We need the bright cover for the base of a pedestal table. It must mirror the cabinet standing on it and hide a base board 796 x 446 x 22 mm, to which it is glued.

Take the centre of the board's underside as datum. Four M6 bolts pass up through board and cover at x ±261, y ±150 mm into a cabinet that covers 580 x 360 mm. The cover must not reach below the board's underside, because the feet and bolt heads are there. The whole base may take up to 900 x 500 mm of floor.

The bolts clamp the cover between cabinet and board. Shoes and mops touch its sides, and hands may touch its corners. We make 2,000 a year and have no money for press tools.

A mirror face that takes shoes and wet mops points to polished stainless steel. I use 1 mm of grade 430. The board behind it carries the load, so the sheet only has to stay flat.

With no press tool, the cover is a laser-cut blank folded into a shallow pan, 800 x 450 x 23 mm, open below. That leaves 1 mm round the board for glue and tolerance. The sides end level with the board's underside.

All bends have a 2 mm outside radius and stop 2 mm short of the corners, so the folds do not run into each other. The long sides run the full 800 mm and cover the ends of the short ones, with a 0.3 mm gap. Below the bends, each corner then shows one fine line from the end and none from the front. Above that, an open notch of 2 mm each way remains where the folds stop, and it shows from both. The lower tips of the sides are rounded to 2 mm for hands and cloths. The four upper tips of the long sides run 2 mm past their bends, at the notches, where square 1 mm sheet would scratch a hand, so they are rounded to 1 mm. That bares the upper tips of the short sides just behind them. These run only 0.7 mm past their bends, so they are rounded to 0.5 mm. All cut edges of the blank are deburred before it is folded. Four 6.6 mm holes pass the bolts.

The part in FreeCAD (millimetres):

```python
"""Plinth skin. A shallow pan, open below; the long flanges cover the ends of the short ones."""

import FreeCAD as App
import Part
from FreeCAD import Vector

BOLT_HOLE = 6.6
PLINTH_L, PLINTH_W, CORE_T, SKIN_T = 800, 450, 22, 1
SKIN_GAP, SKIN_R = 0.3, 2  # between the flanges at a corner, and on their lower tips
LONG_TIP_R, SHORT_TIP_R = 1, 0.5  # on the upper tips of the long and short flanges
BOLT_X, BOLT_Y = 261, 150
CORE_L, CORE_W = PLINTH_L - 4 * SKIN_T, PLINTH_W - 4 * SKIN_T
TOL = 1e-4


def rounded_block(width, length, height, radius):
    """A block on z = 0, centred in x and y, with its two upper edges along y rounded."""
    block = Part.makeBox(width, length, height, Vector(-width / 2, -length / 2, 0))
    edges = [
        e
        for e in block.Edges
        if abs(e.CenterOfMass.z - height) < TOL
        and abs(abs(e.CenterOfMass.x) - width / 2) < TOL
    ]
    return block.makeFillet(radius, edges)


def tip_edges(shape, flange_l, z):
    """The edges across the flange ends at height z."""
    return [
        e
        for e in shape.Edges
        if abs(abs(e.CenterOfMass.y) - flange_l / 2) < TOL
        and abs(e.CenterOfMass.z - z) < TOL
    ]


def channel(span, bend_l, flange_l, tip_r):
    """A top sheet bent down along two sides, with flanges of their own length."""
    flange_h = CORE_T - SKIN_T
    outside = rounded_block(span, bend_l, CORE_T + SKIN_T, 2 * SKIN_T)
    inside = rounded_block(span - 2 * SKIN_T, bend_l, CORE_T, SKIN_T)
    bend = outside.cut(inside)
    flanges = [
        Part.makeBox(SKIN_T, flange_l, flange_h, Vector(x, -flange_l / 2, 0))
        for x in (-span / 2, span / 2 - SKIN_T)
    ]
    shape = bend.multiFuse(flanges).removeSplitter()
    shape = shape.makeFillet(tip_r, tip_edges(shape, flange_l, flange_h))
    return shape.makeFillet(SKIN_R, tip_edges(shape, flange_l, 0))


# The upper tips stand free in the corner notches; the blank is deburred all round before folding
long_sides = channel(PLINTH_W, CORE_L, PLINTH_L, LONG_TIP_R)
long_sides = long_sides.rotated(Vector(0, 0, 0), Vector(0, 0, 1), 90)
short_sides = channel(PLINTH_L, CORE_W, PLINTH_W - 2 * (SKIN_T + SKIN_GAP), SHORT_TIP_R)
skin = long_sides.fuse(short_sides).removeSplitter()
holes = [
    Part.makeCylinder(BOLT_HOLE / 2, CORE_T + 2 * SKIN_T, Vector(x, y, 0))
    for x in (-BOLT_X, BOLT_X)
    for y in (-BOLT_Y, BOLT_Y)
]
skin = skin.cut(holes)

result = skin
Part.show(result)
```
